- 200,000 a year, two per starter.
- Each one links a rope rotor to the flywheel's toothed cup during a pull, and lies folded otherwise.
- Datum: rotor axis and socket floor, mm, folded position.
- Socket: round, centred on (−10, 7.2), 7.5 wide at the floor and 7.7 at its top, 10.8 up. Its inner wall continues through (−6.9, 5.7) and (0, 9.65).
- Control wire: 1.3 thick, crossing between heights 12.7 and 14.3. At rest its bend, 1.85 inside radius, is centred on (−2.2, 11); it must find something there to push the pawl through 23° anticlockwise.
- Cup: tooth tips at 20 radius, roots at 22, edge at height 3.9, floor at 18.9.
- Folded, stay within 18.5 radius; swung out, reach at least 21.5.
- Load: 378 N from tooth to socket.
- Oil, sawdust, −20 to 60 °C.

The load runs from tooth to socket, so the pawl is a short strut with a round heel as its hinge. No pin is needed. The heel is 7.4 mm across and bears over the socket's 10.8 mm of height, so 378 N gives about 378 / (7.4 × 10.8) = 4.7 MPa. PA6-GF30 carries that, and a two-plate mould makes the shape in one pull.

The tip is rounded to 2.7 mm, through (7, 16.1). Folded it reaches 18.39 mm, which leaves 0.11 mm under the limit for moulding scatter. A fuller tip through (7.1, 16.3) would reach 18.51 mm, a hundredth over the limit, and scatter would have nothing to use. Swung by 23° the pawl would reach 22.8 mm, and the tooth roots stop it before that.

A peg of 3.3 mm fits the wire's bend with some play. It rises 3 mm, to a height of 15.3 mm, so the wire can't slip over it. The heel and body are cored 9.3 mm deep from below to even out the walls, which leaves 3 mm solid under the peg.

CAD program (CadQuery, mm):

```python
"""Pawl. About the axis of its heel."""

import math
import cadquery as cq

DECK = 17.5
HEEL, HEEL_D, PAWL_TOP, PEG, PEG_D, PEG_H = (-10, 7.2), 7.4, 29.8, (-2.2, 11), 3.3, 3
PAWL_BACK, PAWL_TIP, PAWL_ROOT = [(-9, 10.3), (-3, 15.8), (4.1, 17.7)], [(7, 16.1), (7, 13.9)], (-7.2, 5.6)
DIMPLE, DIMPLE_D, DIMPLE_DEEP = (5.2, 15.4), 2.6, 0.3
HEEL_CORE_D, PAWL_CORE, PAWL_CORE_DEEP = 3.4, ((-5.5, 10.2), (4, 15.1), 2), 9.3


def spread(depth, angle):
    return depth * math.tan(math.radians(angle))


def circle_through(points):
    """Centre and radius of the circle through three points."""
    arc = cq.Edge.makeThreePointArc(*[cq.Vector(x, y, 0) for x, y in points])
    centre = arc.arcCenter()
    return (centre.x, centre.y), arc.radius()


def crossing(c0, r0, c1, r1):
    """Where two circles cross, on the left of the way from c0 to c1."""
    dx, dy = c1[0] - c0[0], c1[1] - c0[1]
    d = math.hypot(dx, dy)
    along = (d**2 + r0**2 - r1**2) / (2 * d)
    across = math.sqrt(r0**2 - along**2)
    return c0[0] + (along * dx - across * dy) / d, c0[1] + (along * dy + across * dx) / d


def flank_end(centre, r, inset):
    """Where the flank, moved inward by the inset, leaves a circle on its way from root to tip."""
    dx, dy = PAWL_TIP[-1][0] - PAWL_ROOT[0], PAWL_TIP[-1][1] - PAWL_ROOT[1]
    length = math.hypot(dx, dy)
    ux, uy = dx / length, dy / length
    px, py = PAWL_ROOT[0] - inset * uy, PAWL_ROOT[1] + inset * ux
    cx, cy = centre[0] - px, centre[1] - py
    t = cx * ux + cy * uy + math.sqrt(r**2 - (cy * ux - cx * uy) ** 2)
    return px + t * ux, py + t * uy


def toward(point, centre, inset):
    """The point moved by the inset toward the centre."""
    dx, dy = centre[0] - point[0], centre[1] - point[1]
    d = math.hypot(dx, dy)
    return point[0] + inset * dx / d, point[1] + inset * dy / d


def section(z, inset):
    """The outline of the pawl at height z, moved inward by the inset."""
    back, back_r = circle_through(PAWL_BACK)
    tip, tip_r = circle_through([PAWL_BACK[-1], *PAWL_TIP])
    back_r, tip_r, heel_r = back_r - inset, tip_r - inset, HEEL_D / 2 - inset
    start = crossing(HEEL, heel_r, back, back_r)
    return (
        cq.Workplane("XY", origin=(0, 0, z))
        .moveTo(*start)
        .threePointArc(toward(PAWL_BACK[1], back, inset), crossing(back, back_r, tip, tip_r))
        .threePointArc(toward(PAWL_TIP[0], tip, inset), flank_end(tip, tip_r, inset))
        .lineTo(*flank_end(HEEL, heel_r, inset))
        .threePointArc((HEEL[0] - heel_r, HEEL[1]), start)
        .close()
        .val()
    )


height = PAWL_TOP - DECK

# Full size at the top, narrower downward
body = cq.Workplane(obj=cq.Solid.makeLoft([section(0, spread(height, 0.6)), section(height, 0)], True))

peg = (
    cq.Workplane("XY", origin=(*PEG, height))
    .circle(PEG_D / 2)
    .extrude(PEG_H)
    .faces(">Z")
    .edges()
    .fillet(0.5)
)
dimple = cq.Workplane("XY", origin=(*DIMPLE, height)).circle(DIMPLE_D / 2).extrude(-DIMPLE_DEEP)

# Cored from below
core_spread = spread(PAWL_CORE_DEEP, 1)
heel_core = cq.Workplane(
    obj=cq.Solid.makeCone(HEEL_CORE_D / 2 + core_spread, HEEL_CORE_D / 2, PAWL_CORE_DEEP, cq.Vector(*HEEL, 0))
)
(ax, ay), (bx, by), core_width = PAWL_CORE
core_length = math.hypot(bx - ax, by - ay)
pawl_core = (
    cq.Workplane(cq.Plane(origin=((ax + bx) / 2, (ay + by) / 2, 0), xDir=(bx - ax, by - ay, 0), normal=(0, 0, 1)))
    .rect(core_length + 2 * core_spread, core_width + 2 * core_spread)
    .workplane(offset=PAWL_CORE_DEEP)
    .rect(core_length, core_width)
    .loft(ruled=True)
)

pawl = body.union(peg).cut(dimple).cut(heel_core).cut(pawl_core)

result = pawl.translate((-HEEL[0], -HEEL[1], 0))
```
